A geared stepper motor has to stand shaft down beside a turntable and pull a belt. Design its holder; one is needed.

Heights count from the gearhead's output face, z = 0, up. The gearhead is 52 mm round to z = 67, with a 32 mm pilot below and four M5 threads on a 40 mm circle, at 45 degrees to x and y. Then come a 57 mm square adapter, to z = 90, and the motor.

Two metal posts, 16 mm wide, stand at x = ±44. Each offers a step at z = -6 and above it a face at y = 7.5, with 5 mm bolts through it at z = 18 and 43. The turntable lies towards +y, and the belt pulls that way, 28 mm below the datum; allow 500 N with pretension. The motor gets warm, and the belt must stay tight for months. Provide an adjustable support against the gearhead's -y side.

The shape is a round bore, a square pocket and two ears, and only one is needed, so I print it. PLA would creep beside a warm motor and slacken the belt; ABS keeps its stiffness hotter.

The body is 72 x 80, with a 52.5 mm bore and above it a 57.5 mm square pocket from z = 66. The gearhead stands on a 6 mm floor with a hole for its pilot and four for its screws. The top 18 mm is open at both sides.

Ears 10 thick and 58.5 tall rest on the posts' steps and lie against their faces. The belt pulls 58 mm below the middle of the bolts, which twists each ear with 15 N m, about 8 MPa. Printed upright, the layers run along the ears, so that bending does not peel them apart.

In the -y wall two holes, at z = 26 and 60, have seats for M5 threaded inserts. Long set screws there steady the gearhead.

The part in OpenSCAD (millimetres):

```openscad
// Rotation sleeve. The gearhead's face stands on its floor at z = 0.

$fn = 96;

CLEAR_5 = 5.5;
PRINT_PLAY = 0.25;  // on each side of a printed fit; half as much round the pilot
BASE_T = 13;
MOTOR_W = 57;
ADAPTER_L = 23;
BEAM_H = 20;
CARRIAGE_T = 8;
CARRIAGE_GAP = 0.5;
CARRIAGE_Z = BASE_T + BEAM_H + CARRIAGE_GAP;
DECK_Z = CARRIAGE_Z + CARRIAGE_T;
P52_D = 52;
P52_L = 90;
P52_PCD = 40;
P52_PILOT_D = 32;
P52_Z = 92;
SUPPORT_W = 72;
SUPPORT_D = 80;
SUPPORT_FLOOR = 6;
SUPPORT_H = 108;
SUPPORT_NOTCH = [58, 18];
STEADY_Z = [26, 60];
INSERT_D = 6;
INSERT_L = 8;
POST_W = 16;
POST_T = 15;
POST_H = 103;
POST_X = SUPPORT_W / 2 + POST_W / 2;
LUG_T = 10;
POST_BOLTS = [18, 43];
SIDES = [-1, 1];
LUG_TOP = DECK_Z + POST_H - P52_Z;
eps = 0.01;

module rounded_rectangle(w, d, r) {
    offset(r = r) square([w - 2 * r, d - 2 * r], center = true);
}

// A hole down from z = 0.
module bore(d, depth) {
    translate([0, 0, -depth]) cylinder(d = d, h = depth + eps);
}

// A box-shaped pocket down from z = 0.
module pocket(w, d, depth) {
    translate([-w / 2, -d / 2, -depth]) cube([w, d, depth + eps]);
}

module body() {
    translate([0, 0, -SUPPORT_FLOOR])
        linear_extrude(SUPPORT_FLOOR + SUPPORT_H)
            rounded_rectangle(SUPPORT_W, SUPPORT_D, 4);
    translate([-SUPPORT_W / 2 - POST_W, POST_T / 2, -SUPPORT_FLOOR])
        cube([SUPPORT_W + 2 * POST_W, LUG_T, SUPPORT_FLOOR + LUG_TOP]);
}

difference() {
    body();

    translate([0, 0, SUPPORT_H]) {
        bore(P52_D + 2 * PRINT_PLAY, SUPPORT_H);
        pocket(MOTOR_W + 2 * PRINT_PLAY, MOTOR_W + 2 * PRINT_PLAY,
               SUPPORT_H - P52_L + ADAPTER_L + 1);
        pocket(SUPPORT_W + 2 * eps, SUPPORT_NOTCH[0], SUPPORT_NOTCH[1]);
    }

    bore(P52_PILOT_D + PRINT_PLAY, SUPPORT_FLOOR + eps);
    for (a = [45 : 90 : 315])
        rotate([0, 0, a])
            translate([P52_PCD / 2, 0, 0])
                bore(CLEAR_5, SUPPORT_FLOOR + eps);

    for (s = SIDES, z = POST_BOLTS)
        translate([s * POST_X, POST_T / 2, z])
            rotate([90, 0, 0])
                bore(CLEAR_5, LUG_T + eps);

    for (z = STEADY_Z)
        translate([0, -SUPPORT_D / 2, z])
            rotate([90, 0, 0]) {
                bore(CLEAR_5, SUPPORT_D / 2);
                bore(INSERT_D, INSERT_L + 1);
            }
}
```
